An emergency stop button has to sit in a recess at the rounded corner of a robot's plastic skin, where it is easy to hit but hard to knock off.

1. Datum: the button's axis and the skin's flat outer face.
2. The skin is 4 mm thick. From 11 mm right of the axis it bends round an upright corner of 55 mm outer radius.
3. Its window is 42 mm high, centred on the axis. It runs from 23 mm left to 44 mm right, measured on the inside.
4. The button needs a 22.3 mm hole in a panel of at most 5 mm, set 35 mm behind the outer face. Its yellow washer is 40 mm across, and its head 30 mm.
5. Nothing may show on the skin's outside except the window.
6. A blow on the button reaches 100 N.

We need 80 a year.

The recess has to meet a skin that is flat on one side and curved on the other. Nylon powder printing in PA12 gives that edge directly, and 80 a year would not pay for a mould.

The cup is a box with a 3 mm floor, inside the button's 5 mm limit, and 6 mm walls. Its front edge is trimmed to the inner face of the skin, round the corner too. The cavity matches the window, so the walls' front edges form a 6 mm glued rim hidden behind the skin.

A blow pulls on this joint. The rim covers about 79 × 54 − 67 × 42 = 1,450 mm², so 100 N gives 0.07 MPa on average.

The 42 mm height leaves 1 mm above and below the washer. Towards the corner there is 29 mm beside the button's head, so fingers can twist it free. The cup is filled and painted.

The part in OpenSCAD (millimetres):

```openscad
// Stop cup, drawn where it sits in the robot: the origin is on the ground under the middle of the base, with z up.
// The button's axis is at x = 224, z = 261 and points forward, to -Y; the skin's flat outer face is at y = -400.

$fn = 96;

BASE_W = 580;
BASE_L = 800;
BASE_R = 55;
SKIN_T = 4;
DECK_TOP = 352;
DECK_T = 8;
FRAME_X = BASE_W / 2 - SKIN_T;
FRAME_Y = BASE_L / 2 - SKIN_T;
DECK_Z = DECK_TOP - DECK_T;
STOP_X = 224;
STOP_Z = 261;
STOP_WINDOW = [201, 42, 40];  // the window: its first x, its height, degrees round the corner
STOP_DEPTH = 35;
BUTTON_HOLE = 22.3;

first = STOP_WINDOW[0];
high = STOP_WINDOW[1];
angle = STOP_WINDOW[2];
last = BASE_W / 2 - BASE_R + (BASE_R - SKIN_T) * cos(angle - 90);
floor_y = STOP_DEPTH - BASE_L / 2;

// The upright plane at y, with x to the right and z up; it faces forward.
module across(y) {
    translate([0, y, 0]) rotate([90, 0, 0]) children();
}

module window(x0, x1, y0, y1, r) {
    translate([x0 + r, y0 + r])
        offset(r = r) square([x1 - x0 - 2 * r, y1 - y0 - 2 * r]);
}

module frame() {
    linear_extrude(DECK_Z)
        window(-FRAME_X, FRAME_X, -FRAME_Y, FRAME_Y, BASE_R - SKIN_T + 0.2, $fn = 240);
}

difference() {
    intersection() {
        across(floor_y + 3)
            linear_extrude(2 * STOP_DEPTH)
                window(first - 6, last + 6, STOP_Z - high / 2 - 6, STOP_Z + high / 2 + 6, 4);
        frame();
    }
    across(floor_y)
        linear_extrude(2 * STOP_DEPTH)
            window(first, last, STOP_Z - high / 2, STOP_Z + high / 2, 1);
    across(floor_y)
        translate([STOP_X, STOP_Z, -5])
            cylinder(d = BUTTON_HOLE, h = 6);
}
```
